This hatch closes the battery bay on top of a small foam aircraft and comes off after every flight. Measured back from the nose and up from the ground, its opening runs from 77.8 to 236.2 mm, is 78.4 mm wide at 128 and 56.4 at 229 (at height 50), leans outward 5° and has its seat at height 41; the hatch continues the crown, 64 mm high at 80, 69 at 130 and 70 from 165 to 205. It carries a 16 × 14 mm tongue plate under a flat at height 54, centred at 78, and a latch with a 16.4 × 40 mm flange under a flat at height 62, whose 3 × 8 mm stem rises at 226.5 and slides 5 mm forward, while battery leads arch to height 55 at 144. Cooling air must enter through it, suction in flight is about 1 N, and 3,000 are needed a year.

The hatch must be light, take knocks and match the crown, so it is moulded in bead foam and parted along its outer edge. It is 0.4 mm smaller than the opening all round, and its sides lean 5° like the opening's, so it lifts free without rubbing.

The underside is hollowed with 2° of draft. This saves weight and clears the battery leads. The foam stays thick where something is glued: flats at heights 54 and 62 take the tongue and the latch, with nearly 8 mm of foam over the latch.

A scoop of 15 × 25 mm at its floor, at height 63, takes in the air. A throat 13 mm wide and 7 mm long at its rear end leads down into the bay. The stem's slot is 3.6 × 14 mm: 8 mm of stem, 5 of travel and 0.5 at each end.

The model, in build123d:

```python
"""Hatch."""

from bisect import bisect
from functools import cache
from itertools import accumulate
from math import cos, hypot, pi, radians, sqrt, tan
from build123d import *

HALF_SPAN = 350
CHORD_Z = 30  # chord plane at the root, and parting of the body
WING_PLAN = [  # x, leading edge, trailing edge; the first rows are the outline of the nose
    (0, 0, -336), (12, -1.5, -333), (24, -5.5, -328), (35, -11.5, -323), (41, -19, -320), (45, -35, -318), (50, -55, -316),
    (57, -75, -314), (68, -93, -311), (82, -105, -308), (100, -110, -306), (118, -107, -305), (147, -107, -306),
    (160, -115, -307), (200, -142, -313), (240, -163, -321), (270, -179, -329), (300, -197, -338), (320, -218, -344),
    (335, -246, -349), (345, -287, -352), (349, -326, -353), (HALF_SPAN, -347, -353)]
WING_RISE = [(0, CHORD_Z), (85, CHORD_Z), (120, 31), (280, 43), (300, 46), (320, 53), (HALF_SPAN, 72)]  # x, chord height: dihedral, then the curl of the tip
WING_DEPTH = [(0, 19), (68, 19), (133, 15), (200, 11.5), (270, 9), (320, 7), (345, 4.8), (HALF_SPAN, 4)]  # x, thickness
TRAILING_EDGE = 3.1  # the least that the beads fill
CAMBER, REFLEX = 1.0, 0.85  # the mean line crosses the chord at 85%
SEAM_GAP = 0.4
FOAM_DRAFT = 2
BODY = [  # y, half width, parting; crown: height, half width, fullness; keel: depth, half width, fullness
    (-0.3, 5, CHORD_Z, 1.5, 5, 2, 1.5, 5, 2), (-2, 15, CHORD_Z, 5, 14, 2.2, 6, 14, 2.5), (-6, 26, CHORD_Z, 9, 25, 2.4, 12, 25, 3),
    (-12, 37, CHORD_Z, 13, 35, 2.5, 17, 35, 3.5), (-20, 43, CHORD_Z, 16, 41, 2.7, 21, 41, 4), (-35, 47, CHORD_Z, 22, 44, 3, 26, 44, 6),
    (-55, 53, CHORD_Z, 28, 47, 3, 28, 46, 7), (-80, 64, CHORD_Z, 34, 48, 2.7, 28.5, 46, 8), (-105, 76, CHORD_Z, 38, 47, 2.4, 28.5, 46, 8),
    (-130, 76, CHORD_Z, 39, 46, 2.2, 28.5, 46, 8), (-165, 76, CHORD_Z, 40, 44, 2, 28.5, 44, 7), (-205, 76, CHORD_Z, 40, 41, 1.9, 28.5, 40, 5),
    (-235, 76, CHORD_Z, 39.5, 38, 1.9, 27.5, 37, 4), (-262, 66, CHORD_Z, 38.5, 36, 1.9, 23, 35, 3.5), (-290, 48, CHORD_Z, 38, 33, 1.8, 17, 32, 3),
    (-310, 35, CHORD_Z, 46, 30, 1.7, 12, 29, 2.5), (-328, 27.5, 35, 51, 27, 1.6, 11, 27, 2.5), (-355, 19.5, 57, 44, 19.5, 1.7, 13, 19.5, 2.5),
    (-385, 12.5, 87, 27, 12.5, 2, 12, 12.5, 2.5), (-406, 7.5, 106, 15, 7.5, 2.4, 8, 7.5, 2.5)]
FLOOR_Z = 8
BODY_WALL = 3.5
ROOM_FRONT, ROOM_REAR = -16, -377
HATCH_Z, HATCH_DRAFT, HATCH_RIM = 41, 5, 5  # seat of the hatch
HATCH_FRONT, HATCH_REAR = -78, -236
HATCH_SIDE = [(38, -90), (39, -128), (37, -165), (33, -200), (28, -229)]
HATCH_ROOF_Z, TONGUE_Z = 62, 54
INLET_WIDTH, INLET_FRONT, INLET_REAR, INLET_Z, INLET_THROAT = 15, -106, -131, 63, 7
TAB_Y = -226.5
LATCH_TRAVEL = 5
LATCH_WALL = 1.2
LATCH_LID = 1
BOLT = (8.4, 25, 4.8)
STEM = (3, 8)
STRIKER_Y = -237.3
STRIKER_FOOT = 12
TAIL_AT, TAIL_RAKE = (0, -290, 62), 25  # a point on the axis of the tube in the aircraft's tail, and the tube's rise in degrees; the bay's roof follows it
GPS_AT = (0, -263.5, 59)


def smooth(rows, t):
    """The values at t on curves that pass through the rows and never overshoot them."""
    rows = sorted(rows)
    t = min(max(t, rows[0][0]), rows[-1][0])
    k = min(bisect([r[0] for r in rows], t), len(rows) - 1) - 1

    def rate(i):
        i = min(max(i, 0), len(rows) - 2)
        return [(v - u) / (rows[i + 1][0] - rows[i][0]) for u, v in zip(rows[i][1:], rows[i + 1][1:])]

    def slope(i):
        return [2 * p * q / (p + q) if p * q > 0 else 0 for p, q in zip(rate(i - 1), rate(i))]

    h = rows[k + 1][0] - rows[k][0]
    u = (t - rows[k][0]) / h
    return [(1 + 2 * u) * (1 - u) ** 2 * a + u * (1 - u) ** 2 * h * p + u * u * (3 - 2 * u) * b + u * u * (u - 1) * h * q
            for a, b, p, q in zip(rows[k][1:], rows[k + 1][1:], slope(k), slope(k + 1))]


def evenly(curve, start, end, count, fine=600):
    """count + 1 values from start to end, at equal distances along curve(value)."""
    values = [start + (end - start) * k / fine for k in range(fine + 1)]
    points = [curve(v) for v in values]
    run = [0, *accumulate(hypot(*(q - p for p, q in zip(a, b))) for a, b in zip(points, points[1:]))]
    spots = [(bisect(run, s := run[-1] * k / count) - 1, s) for k in range(1, count)]
    return [start, *(values[i] + (end - start) / fine * (s - run[i]) / (run[i + 1] - run[i]) for i, s in spots), end]


def ring(half):
    """A closed, fair section that follows the points of its right half from keel to crown."""
    (_, y, keel), (_, _, crown) = half[0], half[-1]
    poles = [(0, y, keel), (half[1][0] / 3, y, keel), *half[1:-1], (half[-2][0] / 3, y, crown), (0, y, crown)]
    knots = [0, 0, 0, *range(len(half)), *[len(half) - 1] * 3]
    return Wire([Edge.make_bspline([(side * x, y, z) for x, y, z in poles[::side]], knots, 3) for side in (1, -1)])


def plan(half, corner):
    """A symmetric outline with round corners, from the points of its right half."""
    with BuildSketch() as outline:
        Polygon(*half, *((-x, y) for x, y in half[::-1]), align=None)
        fillet(outline.vertices(), corner)
    return outline.sketch


def pit(x0, x1, y0, y1, floor, mouth, corner=1, draft=FOAM_DRAFT):
    """A pocket in the foam, of this size at its floor, that widens by the draft toward its mouth."""
    with BuildPart() as room:
        for z, grow in ((floor, 0), (mouth, abs(mouth - floor) * tan(radians(draft)))):
            with BuildSketch(Plane(((x0 + x1) / 2, (y0 + y1) / 2, z))):
                RectangleRounded(abs(x1 - x0) + 2 * grow, abs(y1 - y0) + 2 * grow, corner + grow)
        loft(ruled=True)
    return room.part


def wing_faces(x, y):
    """How far the wing's upper face lies above its chord, and its lower face below it: a reflexed section with a blunt trailing edge."""
    front, rear = smooth(WING_PLAN, x)
    depth, s = smooth(WING_DEPTH, x)[0], min(max((front - y) / (front - rear), 0), 1)
    half = 5 * (0.2969 * sqrt(s) - 0.126 * s - 0.3516 * s ** 2 + 0.2843 * s ** 3 - 0.1036 * s ** 4) * depth + s ** 3 * TRAILING_EDGE / 2 * hypot(1, chord_z(x) - chord_z(x - 1))
    mean = CAMBER * depth * s * (1 - s) * (REFLEX - s)
    return half + mean, half - mean


def chord_z(x):
    return smooth(WING_RISE, x)[0]


def nose_width(y):
    """Where the leading edge crosses y, inboard of its scoop."""
    low, high = 0, WING_PLAN[10][0]
    for _ in range(30):
        low, high = ((low + high) / 2, high) if smooth(WING_PLAN, (low + high) / 2)[0] > y else (low, (low + high) / 2)
    return low


def body_section(y):
    """The crown and the keel, each blended into the wing's own section."""
    width, mid, *shape = smooth(BODY, y)
    width = min(width, nose_width(y))

    def point(t):
        x, below = width * cos(t), t < 0
        high, half, full = shape[3:] if below else shape[:3]
        hump = high * max(1 - (x / min(half, width)) ** full, 0)
        wing = sqrt(max(wing_faces(x, y)[below] ** 2 - wing_faces(width, y)[below] ** 2 * (x / width) ** 40, 0))
        return x, y, mid + (hump ** 3 + wing ** 3) ** (1 / 3) * (-1 if below else 1)

    return ring([point(t) for t in evenly(point, -pi / 2, 0, 18, 120)[:-1] + evenly(point, 0, pi / 2, 18, 120)])


@cache
def body_skin():
    stations = evenly(lambda y: (y, 0.7 * min(smooth(BODY, y)[0], nose_width(y)), smooth(BODY, y)[1]), BODY[0][0], BODY[-1][0], 36)
    return Solid.make_loft([body_section(y) for y in stations])


def inner_arch(y, way, wall, count=18):
    """Points from the parting to the middle of the crown (way 1) or keel (-1), each moved in by an even wall."""
    def hump(y, t):
        _, mid, *shape = smooth(BODY, y)
        high, half, full = shape[:3] if way > 0 else shape[3:]
        return Vector(half * cos(t), y, mid + way * high * (1 - abs(cos(t)) ** full))

    def moved(t):
        normal = (hump(y + 4, t) - hump(y - 4, t)).cross(hump(y, t + 0.05) - hump(y, t - 0.05)).normalized() * way
        return hump(y, t) - Vector(normal.X, 0, normal.Z) * (wall / (1 - normal.Y ** 2))

    mid = smooth(BODY, y)[1]
    start = next(t for t in (k / 100 for k in range(6, 150)) if way * (moved(t).Z - mid) > 0)
    return [moved(t) for t in evenly(lambda t: tuple(moved(t)), start, pi / 2, count, 40)]


@cache
def inner_skin(wall):
    """A second, smaller loft inside crown and keel; both meet at the narrower one's width."""
    sections = []
    for y in evenly(lambda y: (y, smooth(BODY, y)[1]), ROOM_FRONT + BODY_WALL - wall, ROOM_REAR - BODY_WALL + wall, 26):
        mid, arches = smooth(BODY, y)[1], [inner_arch(y, way, wall) for way in (-1, 1)]
        width = min(arch[0].X for arch in arches)
        keel, crown = ([(min(p.X, width - abs(p.Z - mid) / 8), y, p.Z) for p in arch[1:]] for arch in arches)
        sections.append(ring([*keel[::-1], (width, y, mid), *crown]))
    return Solid.make_loft(sections)


BOLT_Z = HATCH_ROOF_Z - LATCH_LID - 0.2 - BOLT[2]
STRIKER_Z = BOLT_Z + BOLT[2] + 0.3


def under_roof(lift=0):
    """The bay from the side: flat below for the tray, and with flats in its roof for what is glued or sunk there."""
    tube = [(y, TAIL_AT[2] - 7.5 + (TAIL_AT[1] - y) * tan(radians(TAIL_RAKE))) for y in (TAIL_AT[1] - 2, ROOM_REAR - 5)]
    foot_end, foot_z, rx_roof = STRIKER_Y - STRIKER_FOOT - 0.5, STRIKER_Z + LATCH_WALL, GPS_AT[2] - 3
    roof = [(ROOM_FRONT - 4, CHORD_Z), (ROOM_FRONT - 5, 38.5), (-57, 45), (-62, TONGUE_Z), (-90, TONGUE_Z), (-97, INLET_Z - 3.5), (INLET_REAR - 3, INLET_Z - 3.5), (-142, 68),
            (-183, 68), (-191, HATCH_ROOF_Z), (HATCH_REAR + 1, HATCH_ROOF_Z), (HATCH_REAR, foot_z), (foot_end, foot_z), (foot_end - 0.5, rx_roof), *tube]
    with BuildPart() as room:
        with BuildSketch(Plane.YZ), Locations((0, lift)):
            Polygon(*roof, (tube[1][0], FLOOR_Z), (ROOM_FRONT - 6, FLOOR_Z), align=None)
        extrude(amount=60, both=True)
    return room.part


@cache
def body_room():
    return under_roof() & inner_skin(BODY_WALL)


def hatch_room(gap):
    """The hatch's outline, rising from its seat with the draft."""
    with BuildPart() as room:
        for z in (HATCH_Z, 75):
            grow = gap + (z - 50) * tan(radians(HATCH_DRAFT))
            right = [(x + grow, y + grow * (y - HATCH_SIDE[2][1]) / 70) for x, y in HATCH_SIDE]
            left = [(-x, y) for x, y in right]
            with BuildSketch(Plane.XY.offset(z)):
                with BuildLine():
                    Spline(*right)
                    ThreePointArc(right[-1], (0, HATCH_REAR - grow), left[-1])
                    Spline(*left[::-1])
                    ThreePointArc(left[0], (0, HATCH_FRONT + grow), right[0])
                make_face()
        loft(ruled=True)
    return room.part


@cache
def make_hatch():
    half = INLET_WIDTH / 2
    rim = [(x - HATCH_RIM, y) for x, y in (HATCH_SIDE[0], *HATCH_SIDE[2:])]
    rim = [(rim[0][0], HATCH_FRONT + 5), *rim[1:], (rim[-1][0] - 3, HATCH_REAR - 8)]
    with BuildPart() as hollow:
        with BuildSketch(Plane.XY.offset(HATCH_Z - 1)):
            add(plan(rim[::-1], 3))
        extrude(amount=35, taper=FOAM_DRAFT)
        add(body_room(), mode=Mode.INTERSECT)
    with BuildPart() as hatch:
        add(body_skin())
        add(hatch_room(-SEAM_GAP / 2), mode=Mode.INTERSECT)
        add(pit(-half, half, INLET_FRONT, INLET_REAR, INLET_Z, 75, 2.5), mode=Mode.SUBTRACT)
        # The inside
        for pocket in (
                hollow.part,
                pit(1 - half, half - 1, INLET_REAR + 1, INLET_REAR + 1 + INLET_THROAT, INLET_Z + 1, 55, 1.5),
                pit(-STEM[0] / 2 - 0.3, STEM[0] / 2 + 0.3, TAB_Y - STEM[1] / 2 - 0.5, TAB_Y + STEM[1] / 2 + LATCH_TRAVEL + 0.5, 72, 58, 0.5)):
            add(pocket, mode=Mode.SUBTRACT)
    return hatch.part


result = make_hatch()
```
